The hood over a circular saw consists of two flat side sheets and the band that joins them round the blade. You design the band. Positions count from the blade's centre.

The blade is 400 mm across. One side sheet's inner face lies 24 mm behind the blade's middle, the other 45 mm ahead, and both will be cut to your outline. The hood is open below. Its ramps begin 91 mm below the centre and are 600 mm wide overall, and the band must end there on both sides.

The hood turns with the saw past a fixed plate, so stay within 325 mm to either side. Above, 290 mm are free. Chips fly inside, under suction. The hood floats on the work, so it should be light. We need 20 a year.

Since the side sheets follow the band, its outline can be the one that bends most simply. I take a single strip of 3.04 mm DC01, 69 mm wide and about 1.05 m long, with four bends of 45 degrees. A rolled arch would need another machine and gain nothing.

The upright ends stand 300 mm to either side, in line with the ramps. The flat top is 225 mm above the blade's centre, which leaves 22 mm over the teeth. The slanted parts pass the blade with 62 mm to spare. All of it stays inside the 325 and 290 mm limits.

The inside bend radius equals the sheet's thickness. The strip is laser-cut without holes, bent, and welded to the rear side sheet.

CAD program (build123d, mm):

```python
"""Hood rim. The blade's centre lies at x = 0, y = -115, z = 1345; ahead is -Y and up is +Z."""

import math
from functools import cache
from build123d import *

SHEET = 3.04
SAW_HOOD = 300
SAW_HOOD_Y = (-160, -88)
SAW_HOOD_Z = (1135, 1570)
SKID_FLAT = 74
RAMP = 27
SKID_PROUD = 4
RAMP_TOP = SAW_HOOD_Z[0] + (SAW_HOOD - SKID_FLAT) * math.tan(math.radians(RAMP))
WAYS = {"+X": (1, 0, 0), "-X": (-1, 0, 0), "+Y": (0, 1, 0), "-Y": (0, -1, 0), "+Z": (0, 0, 1), "-Z": (0, 0, -1)}


def outline(*corners):
    """A sketch through corners (u, v) or (u, v, radius)."""
    with BuildSketch() as sketch:
        Polygon(*[c[:2] for c in corners], align=None)
        for u, v, radius in (c for c in corners if len(c) > 2 and c[2]):
            fillet(sketch.vertices().sort_by_distance((u, v, 0))[0], radius)
    return sketch.sketch


def folded(points, t, r=None):
    """Section of a bent sheet: the points run along one face, and the metal lies to their left."""
    ways = [(Vector(b[:2]) - Vector(a[:2])).normalized() for a, b in zip(points, points[1:])]
    near, far = [], []
    for p, a, b in zip(points, [ways[0], *ways], [*ways, ways[-1]]):
        inner, turn = p[2] if len(p) > 2 else r or t, a.cross(b).Z
        shift = Vector(-a.Y - b.Y, a.X + b.X) * t / (1 + a.dot(b))
        radii = (0, 0) if abs(turn) < 1e-9 else (inner + t, inner) if turn > 0 else (inner, inner + t)
        near.append((p[0], p[1], radii[0]))
        far.append((p[0] + shift.X, p[1] + shift.Y, radii[1]))
    return outline(*near, *far[::-1])


def prism(axis, a, b, sketch, mode=Mode.ADD):
    """Extrudes a sketch along X (drawn in y, z), Y (x, z) or Z (x, y) from a to b."""
    a, b = sorted((a, b))
    plane = {"X": Plane.YZ.offset(a), "Y": Plane.XZ.offset(-a), "Z": Plane.XY.offset(a)}[axis]
    extrude(plane * sketch, b - a, dir=WAYS["+" + axis], mode=mode)


def hood_outline():
    low, high = RAMP_TOP + SKID_PROUD, SAW_HOOD_Z[1]
    return [(SAW_HOOD, low), (SAW_HOOD, high - 150), (SAW_HOOD - 150, high), (150 - SAW_HOOD, high), (-SAW_HOOD, high - 150), (-SAW_HOOD, low)]


@cache
def make_hood_rim():
    with BuildPart() as part:
        prism("Y", SAW_HOOD_Y[0], SAW_HOOD_Y[1] - SHEET, folded(hood_outline(), SHEET))
    return part.part


result = make_hood_rim()
```
